This part closes the top of a drone motor's rotating bell and drives the propeller at 33,000 rpm with 13 mN m, against an upward pull of 2.4 N. Heights are from the end face of the steel ring that it is bonded to, 14.2 mm outside and 12.8 mm inside: twelve magnets, each 23 degrees wide and 0.7 mm thick, line the ring from 0.8 mm below that face and must be evenly spaced, inside them stands a fixed stator 11 mm across with windings up to 0.6 mm below the face, and the shaft offers a 2.02 mm collar above a flange at 0.2 mm. The propeller's hub, 10 mm across, sits on top with two M2 screws 5 mm apart that reach 2.5 mm past its seat; 40,000 a year.

Runout would shake the craft, so spigot, inner room and shaft bore are turned in one holding. The material is 7075-T6, because the bore is pressed on the collar and only 0.5 mm of metal parts it from each propeller thread.

The roof is 2.8 mm thick. That gives the press fit its length and keeps the 2.5 mm of screw from coming through to the windings. The two screws carry 13 / 5 = 2.6 N each.

A 12.77 mm spigot centres the ring, with 0.03 mm for glue. Below it, twelve slots of 23.6 degrees leave teeth 1.2 mm long, which space the magnets while they are bonded. The room inside is 11.4 mm across, so the teeth clear the stator by 0.2 mm.

Four 1.6 mm holes lie on a 9 mm circle. The propeller's hub covers most of them, so I count on no cooling air there.

The model, in build123d:

```python
"""Bell cap. z = 0 is the face that the flux ring meets."""

import math
from build123d import *

M2 = 2
LEAD_IN = 0.15
BOND = 0.03  # play of a bonded seat
BELL_D = 14.2
RING_BORE = 12.8
RING_EDGE = 0.1
CAP_H, CAP_ROOF, CAP_CHAMFER, SPIGOT_H, CAP_ROOM_D = 3, 2.8, 0.5, 0.8, 11.4
VENT_PCD, VENT_D = 9, 1.6
POLES = 12
MAGNET_ARC = 23
COMB_H, COMB_SLOT = 1.2, MAGNET_ARC + 0.6  # teeth on the cap's spigot space the magnets; a dab of compound balances the finished bell
COLLAR_D = 2  # the cap sits on a collar, since the least reamer is 2 mm
PROP_SCREW_PITCH = 5


def turned(profile):
    """A body of revolution about z, from (radius, z) points."""
    with BuildPart(mode=Mode.PRIVATE) as body:
        with BuildSketch(Plane.XZ):
            Polygon(*profile, align=None)
        revolve(axis=Axis.Z)
    return body.part


rim, spigot, room = BELL_D / 2, (RING_BORE - BOND) / 2, CAP_ROOM_D / 2
bore, roof, foot = COLLAR_D / 2, CAP_H - CAP_ROOF, -SPIGOT_H - COMB_H
with BuildPart() as cap:
    add(turned([(bore, CAP_H), (rim - CAP_CHAMFER, CAP_H), (rim, CAP_H - CAP_CHAMFER), (rim, RING_EDGE), (rim - RING_EDGE, 0), (spigot, 0),
                (spigot, foot + LEAD_IN), (spigot - LEAD_IN, foot), (room, foot), (room, roof), (bore + LEAD_IN, roof), (bore, roof + LEAD_IN)]))
    with BuildSketch(Plane.XY.offset(foot)):  # a slot for each magnet
        half = rim * math.tan(math.radians(COMB_SLOT / 2))
        with PolarLocations(0, POLES):
            Polygon((bore, -half * bore / rim), (rim, -half), (rim, half), (bore, half * bore / rim), align=None)
    extrude(amount=COMB_H, mode=Mode.SUBTRACT)
    with PolarLocations(VENT_PCD / 2, 4, 45):
        Hole(VENT_D / 2)
    with PolarLocations(PROP_SCREW_PITCH / 2, 2):  # M2 for the propeller
        Hole(M2 / 2)

result = cap.part
```
